- One short shaft serves three places in a floor robot: both drive wheels (85 rpm) and the brush roller (1,200 rpm). That makes 180,000 a year.
- It carries torque from a plastic gear at one end to a plastic hub at the other, 0.5 N m at most.
- Datum: outer face of the bearing on the gear's side.
- Two 686 ball bearings (6 x 13 x 5 mm, inner ring 8.2 mm outside, outer ring 11 mm inside at its faces, what lies between them set back 0.3 mm) lie at 0 to 5 mm and 7 to 12 mm from the datum.
- Gear: begins 0.3 mm outside the datum. In the tightest place a cover stands 4.9 mm outside it.
- Hub: sits on the second bearing's face, at 12 mm, with 5 mm of depth for the joint. Owners or repairers must be able to take it off and refit it.
- The wheel's load is 33 N, 15.5 mm from the datum.
- Greased on the gear's side, dusty on the other.

Torque must pass through two plastic parts, so both ends are square: flats spread the load where a smooth press fit would creep loose. Squares and a head come straight from the heading die in C10C steel, and only the journal is ground.

The journal is 6.005 mm, a light press in both inner rings. On the gear's side a head 9 mm across, cut to a 7 mm square and 4.5 mm high, backs the first inner ring without touching the outer one. The gear is pressed onto it, under the cover.

The hub's end is a 4.2 mm square, 4.8 mm long, with its corners turned to 5.6 mm so that it passes through the bearings. An M2 thread, 5.5 mm deep, lets one screw hold the hub.

That square is the weakest section: 500 / (0.208 x 4.2³) = 32 MPa in torsion, slightly more with the tapped hole. Bending from the wheel, 33 x 3.5 = 116 N mm, adds about 10 MPa.

CAD program (CadQuery, mm):

```python
"""Drive shaft, head up. The brief's datum is at z = 5.5, under the head; bearings and hub follow downward from there."""

import cadquery as cq

LEAD_IN = 0.4  # on the end of the head, which goes into the gear
SHAFT_D, SHAFT_TIP, SHAFT_HEAD, SHAFT_Z = 6, 4.2, 7, (-11.3, -6.5, 5.5, 10)  # end, journal from and to, head's top

JOURNAL_D = SHAFT_D + 0.005
SHAFT_HEAD_D, SHAFT_TIP_D, SHAFT_TAP = 9, 5.6, (2, 1.6, 5.5, 8)  # thread, its drill, their depths


def shaft_profile(journal):
    """In (r, z): tip, journal and head, each with its lead-in."""
    (end, z0, z1, top), tip, head = SHAFT_Z, SHAFT_TIP_D / 2, SHAFT_HEAD_D / 2
    return [
        (0, end),
        (tip - 0.8, end),
        (tip, end + 0.8),
        (tip, z0),
        (journal / 2, z0 + 0.6),
        (journal / 2, z1),
        (head, z1),
        (head, top - LEAD_IN),
        (head - LEAD_IN, top),
        (0, top),
    ]


journal = JOURNAL_D

end, z0, z1, top = SHAFT_Z
thread, drill, tapped, drilled = SHAFT_TAP

shaft = cq.Workplane("XZ").polyline(shaft_profile(journal)).close().revolve(360, (0, 0, 0), (0, 1, 0))

tip_flats = cq.Workplane("XY", origin=(0, 0, end)).rect(12, 12).rect(SHAFT_TIP, SHAFT_TIP).extrude(z0 - end)
head_flats = cq.Workplane("XY", origin=(0, 0, z1)).rect(12, 12).rect(SHAFT_HEAD, SHAFT_HEAD).extrude(top - z1)

tapped_hole = (
    cq.Workplane("XZ")
    .polyline([
        (0, end),
        (thread / 2, end),
        (thread / 2, end + tapped),
        (drill / 2, end + tapped),
        (drill / 2, end + drilled),
        (0, end + drilled + 0.48),
    ])
    .close()
    .revolve(360, (0, 0, 0), (0, 1, 0))
)

result = shaft.cut(tip_flats).cut(head_flats).cut(tapped_hole)
```
